Two plastic covers, each 3 mm thick, lap by 20 mm along an upright seam on both sides of a robot's tower, and the M4 screws through the lap need something to bite on from inside. The inner cover's inside face has a crease: below it the wall leans in by 18° from the vertical, above it by 3°. Measured upward from the crease, the screw holes lie at -70, 25, 95 and 160 mm, in the middle of the lap, and the cover's roof begins at 182 mm. The load is wind, and a hand that pulls at the edge with some 100 N. Rain may creep into the lap. 200 a year fit both sides.

Loose nuts can't be reached once the covers are closed, so the threads have to be in place beforehand, on a piece that is glued inside the inner cover. One strip with all four threads also keeps that cover straight between the screws, which separate nuts would not. The outer cover is pressed on only at the screws, and between them it lies close by its own stiffness.

I cut it by laser from 4 mm S235. Steel of that thickness gives an M4 screw five full turns, plenty for a pull of 100 N. A thread in the 3 mm plastic would bear that pull too, but it strips at some 500 N (25 mm² at 20 MPa), and a screw tightened with 1 N m pulls with 1250 N (1 / (0.2 x 0.004)). The strip is 18 mm wide, just inside the 20 mm lap.

One bend of 15° at the crease lets it lie flat on both parts of the wall. It runs from 12 mm below the lowest hole to 10 mm above the highest, and so stays 12 mm under the roof. The holes lie on its centre line, so the same piece, turned round, fits the other side. The threads are cut in a jig after folding, and zinc plating guards against water in the lap.

The part in build123d (millimetres):

```python
"""Seam strip. Backs the lap of the two covers on the left; the origin lies on the tower's middle plane."""

from build123d import *

WALL = 3
DECK_Z = 400
CREASE_Z = 575
TOWER_Z = 760
TOWER_SIDE = ((160, DECK_Z), (103, CREASE_Z), (93, TOWER_Z))  # (y, z) of the rear cover; the front one laps over it
SEAM_X = -92
SEAM_SCREWS_Z = (505, 600, 670, 735)
CLIP_T = 4
DOWN = (Align.CENTER, Align.CENTER, Align.MAX)
CUT = Mode.SUBTRACT


def drill(places, d, depth, lead=0):
    """Holes down each place's z, with a lead-in chamfer if asked."""
    with Locations(*places):
        Cylinder(d / 2, depth, align=DOWN, mode=CUT)
        if lead:
            Cone(d / 2, d / 2 + lead, lead, align=DOWN, mode=CUT)


def folded(points, t, r=None):
    """The section of a bent sheet: one face runs through the points, and the metal lies to its left."""
    r = r or t
    points = [Vector(p) for p in points]
    ways = [(b - a).normalized() for a, b in zip(points, points[1:])]
    lefts = [Vector(-way.Y, way.X) for way in ways]
    others = [p + (a + b) * (t / (1 + a.dot(b))) for p, a, b in zip(points, lefts[:1] + lefts, lefts + lefts[-1:])]
    with BuildSketch() as section:
        with BuildLine():
            Polyline(*points, *reversed(others), close=True)
        make_face()
        for k, (a, b) in enumerate(zip(ways, ways[1:]), 1):
            inner, outer = (others[k], points[k]) if a.cross(b).Z > 0 else (points[k], others[k])
            fillet(section.vertices().sort_by_distance(inner)[0], r)
            fillet(section.vertices().sort_by_distance(outer)[0], r + t)
    return section.sketch


def fold(plane, points, t, length, r=None):
    """Adds a bent sheet of that section, drawn on the plane and run along its normal."""
    extrude(plane * folded(points, t, r), length, dir=plane.z_dir)


def side_facet(a, b, side=1):
    """A facet along the robot through two (y, z) points, the lower one first; it faces outward."""
    return Plane((0, side * a[0], a[1]), x_dir=(1, 0, 0), z_dir=(0, side * (b[1] - a[1]), a[0] - b[0]))


def on_facet(plane, point, way):
    """The place where a line through the point meets the facet, with z outward."""
    return Plane(plane.intersect(Axis(point, way)), x_dir=plane.x_dir, z_dir=plane.z_dir).location


def tower_wall(z, side=1, out=0):
    """The rear cover's outer side facet at that height, moved outward by so much."""
    return side_facet(*(TOWER_SIDE[:2] if z < CREASE_Z else TOWER_SIDE[1:]), side).offset(out)


def seam_places(side, out):
    return [on_facet(tower_wall(z, side), (SEAM_X, 0, z), (0, 1, 0)) * Pos(0, 0, out) for z in SEAM_SCREWS_Z]


ends = SEAM_SCREWS_Z[0] - 12, SEAM_SCREWS_Z[-1] + 10
low, high = (tower_wall(z, out=-WALL).intersect(Axis((0, 0, z), (0, 1, 0))) for z in ends)
crease = tower_wall(ends[0], out=-WALL).intersect(tower_wall(ends[1], out=-WALL)).position
with BuildPart() as strip:
    fold(Plane.YZ.offset(-9), [(p.Y, p.Z - CREASE_Z) for p in (low, crease, high)], CLIP_T, 18)
    drill([Pos(-SEAM_X, 0, -CREASE_Z) * place for place in seam_places(1, -WALL)], 4, CLIP_T)

result = strip.part
```
